Users must see the oil level while the diffusion pump runs, and fill and drain it in place. This part stands beside the boiler and joins those functions.

Heights are from the boiler floor. Two 16 mm tubes of 12 mm bore come from the pump, centred 6 and 68 mm up; they end 117.5 mm from the pump's axis. The oil stands at 19.5 mm cold and 45 mm hot.

In front is a round-ended glass, 23 × 82.5 mm, centred 33 mm up, sealed by O-ring 226 (50.4 × 3.53) and floating 0.3 mm off your face. Its steel frame, 39 × 94 mm, seats on that face with six M4 screws, at ±15.5 mm across and 0 and ±38 mm along. Below goes a 9/16-18 drain plug, 11 mm long, with a 13.9 × 2.62 O-ring under its head. Above, a filler neck has a 19.3 mm spigot, 2 mm long.

One bar acts from outside, with hot silicone oil within. 400 a year.

Five openings and two seals meet here, so the housing is milled from one 304 block, 39 × 94 × 25 mm. Only the tubes and the filler neck are left to weld.

A 12.9 mm bore runs from end to end. Both tubes open into it, one below the oil and one above, so level and pressure match those in the pump, outside the jet stack. The bore leaves through the drain, so hardly any oil stays in the block. A slot 8 mm wide and 67.5 mm long opens it to the glass and shows both levels.

The O-ring lies in an oblong groove 2.4 mm deep. With the glass 0.3 mm away the cord is squeezed from 3.53 to 2.7 mm, or 24%. The drain's seat is 2 mm deep and squeezes its ring as much.

The drain thread is 13.5 mm deep. That takes the 11 mm plug and ends 0.5 mm short of the lower port. Sockets 2 mm deep at the back locate the tubes.

CAD program (CadQuery, mm):

```python
"""Sight housing, drawn upside down: +Y points down, to the drain, and +Z out, to the glass.

The origin is the middle of the face under the glass, 33 mm above the boiler floor.
FLOOR_Z, SIGHT_Z and NECK_ZS are places along the pump's axis, which grow downward.
"""

import cadquery as cq

FLOOR_Z = 472
TAP_DEPTH = 11
DRILL_DEPTH = 13.5
SIGHT_Z = 439
SIGHT_W = 39
SIGHT_H = 94
SIGHT_T = 25
WINDOW_RUN = 59.5
SIGHT_SCREWS = [(x, y) for x in (-15.5, 15.5) for y in (-38, 0, 38)]
SIGHT_SLOT = 8
SIGHT_GROOVE = (17, 4.6, 2.4)
NECK_D, NECK_HOLE, NECK_WALL, NECK_SOCKET = 16, 16.25, 2, 2
NECK_PORT = NECK_D - 2 * NECK_WALL
NECK_ZS = (FLOOR_Z - NECK_PORT / 2, 404)  # the drain's sill is level with the boiler's floor
PLUG_D = 14.29
PLUG_CORE = 12.9
PLUG_SEAT = (19.4, 2)
PLUG_TAP = 13.5


def oblong(width, height, opening=0):
    p = cq.Workplane("XY").slot2D(WINDOW_RUN + width, width, 90).extrude(height)
    if opening:
        p = p.cut(cq.Workplane("XY").slot2D(WINDOW_RUN + opening, opening, 90).extrude(height))
    return p


mean, width, depth = SIGHT_GROOVE
drain, fill = (
    cq.Workplane("XZ", origin=(0, side * SIGHT_H / 2, -SIGHT_T / 2)) for side in (1, -1)
)
back = cq.Workplane("XY", origin=(0, 0, -SIGHT_T))
necks = [(0, z - SIGHT_Z) for z in NECK_ZS]

result = (
    cq.Workplane("XY")
    .box(SIGHT_W, SIGHT_H, SIGHT_T, centered=(True, True, False))
    .translate((0, 0, -SIGHT_T))
    .cut(drain.circle(PLUG_CORE / 2).extrude(SIGHT_H))
    .cut(drain.circle(PLUG_D / 2).extrude(PLUG_TAP))
    .cut(drain.circle(PLUG_SEAT[0] / 2).extrude(PLUG_SEAT[1]))
    .cut(fill.circle(PLUG_SEAT[0] / 2).extrude(-PLUG_SEAT[1]))
    .cut(oblong(SIGHT_SLOT, -SIGHT_T / 2))
    .cut(oblong(mean + width, -depth, mean - width))
    .cut(cq.Workplane("XY").pushPoints(SIGHT_SCREWS).circle(4 / 2).extrude(-TAP_DEPTH))
    .cut(cq.Workplane("XY").pushPoints(SIGHT_SCREWS).circle(3.3 / 2).extrude(-DRILL_DEPTH))
    .cut(back.pushPoints(necks).circle(NECK_PORT / 2).extrude(SIGHT_T / 2))
    .cut(back.pushPoints(necks).circle(NECK_HOLE / 2).extrude(NECK_SOCKET))
)
```
